Three battery packs ride in a drone's bay and must stay put in flight and in hard landings. Datum: floor top, centre line and station 0, aft positive, in mm.
- Two packs 184 × 74 × 98, 2.3 kg each, lie across the bay; the third is 150 × 52 × 60, 0.48 kg.
- Leads 10 thick leave the big packs' ends, 93 above the floor.
- Webbing 20 × 1 goes over each pack.
- The plywood floor has cooling openings of 130 × 44 at stations −362 and −438, which must stay clear under the big packs.
- The floor has eight 3.4 holes for M3 button-head screws, whose heads are 5.7 wide: 84 each side of the centre line at station −524, and 97 each side at −472, −400 and −334.
- Free floor: stations −600 to −300, and 110 each side of the centre line.
- Landing: 11 g, about 550 N down.
- Packs are changed from above.
- Quantity: 60 a year.

The floor carries the weight; the tray only has to keep the packs in place and give the straps a hold. Sheet of 1 mm, cut by laser and folded, does that. 5052 folds to a 1 mm inside radius.

The tray is 206 wide and 213 long. Inside it, the packs stand one behind the other, with 211 mm for their 200 mm. Beside the big packs 10 mm is free on each side, so the screws in the floor clear them, but only by 2 mm and while the packs lie in the middle. The straps' grip alone doesn't keep them there: a big pack that slips 2 mm, or the third 6 mm, runs against steel screw heads. So firm foam is bonded to the side walls, 10 mm thick beside the big packs and 27 mm beside the third, each pad as long as its pack. It goes in after the screws, from 5 to 25 mm above the floor, clear of their heads and of the slots. The foam is a grade that gives no more than 10% at 0.1 MPa: a big pack's pad, 20 by 74, then yields 1 mm at most under 148 N, over six times the pack's weight.

The side walls stop at 84 mm, below the leads. Each has three 22 by 3 slots at 30 mm height, in line with the packs, for the webbing. End lips 20 mm high stop the packs sliding fore and aft. They are 180 wide, which leaves the corners open, so the lips can be folded first and the sides after. Two windows match the floor's cooling openings.

The model, in CadQuery:

```python
"""Battery tray. Firm foam, bonded inside its side walls once the screws are in, holds the packs sideways."""

import math
import cadquery as cq

CLEAR = {2.5: 2.9, 3: 3.4, 4: 4.5, 5: 5.5, 6: 6.6}  # ISO 273 clearance holes
STRAP_SLOT = (22, 3)
TRAY_SLOT_Z = 30  # height at which the packs' straps pass through the side walls
PACK_Y = (-362, -438)
STANDBY_Y = -506
TRAY_T, TRAY_W, TRAY_H, TRAY_Y = 1, 206, 84, (-533, -324)
TRAY_LIP = (180, 20)  # width and height of the lips that stop the packs fore and aft
TRAY_SCREWS = [(s * x, y) for s in (-1, 1) for x, y in ((84, -524), (97, -472), (97, -400), (97, -334))]
TRAY_WINDOW = (130, 44)  # under each of the two big packs


def channel(width, height, radius, z):
    """A block as long as the tray, standing on z, with its two long bottom edges rounded."""
    return (
        cq.Workplane("XY", origin=(0, TRAY_Y[0], z))
        .box(width, TRAY_Y[1] - TRAY_Y[0], height, centered=(True, False, False))
        .edges("|Y and <Z")
        .fillet(radius)
    )


def folded_edge(thickness, radius, depth):
    """The section of a flange that is bent up square from a sheet's edge at the origin."""
    outer = radius + thickness
    s = math.sqrt(0.5)
    return (
        cq.Workplane("YZ")
        .moveTo(0, 0)
        .threePointArc((outer * s, outer - outer * s), (outer, outer))
        .lineTo(outer, depth)
        .lineTo(radius, depth)
        .lineTo(radius, outer)
        .threePointArc((radius * s, outer - radius * s), (0, thickness))
        .close()
    )


tray = channel(TRAY_W, TRAY_H, 2 * TRAY_T, 0).cut(channel(TRAY_W - 2 * TRAY_T, TRAY_H, TRAY_T, TRAY_T))

lip = folded_edge(TRAY_T, TRAY_T, TRAY_LIP[1]).extrude(TRAY_LIP[0] / 2, both=True)
for y, turn in zip(TRAY_Y, (180, 0)):
    tray = tray.union(lip.rotate((0, 0, 0), (0, 0, 1), turn).translate((0, y, 0)))

screws = cq.Workplane("XY").pushPoints(TRAY_SCREWS).circle(CLEAR[3] / 2).extrude(TRAY_T)
windows = (
    cq.Workplane("XY")
    .pushPoints([(0, y) for y in PACK_Y])
    .rect(*TRAY_WINDOW)
    .extrude(TRAY_T)
    .edges("|Z")
    .fillet(12)
)
strap_slots = (
    cq.Workplane("YZ")
    .pushPoints([(y, TRAY_SLOT_Z) for y in (*PACK_Y, STANDBY_Y)])
    .rect(*STRAP_SLOT)
    .extrude(TRAY_W, both=True)
    .edges("|X")
    .fillet(1)
)

result = tray.cut(screws).cut(windows).cut(strap_slots)
```
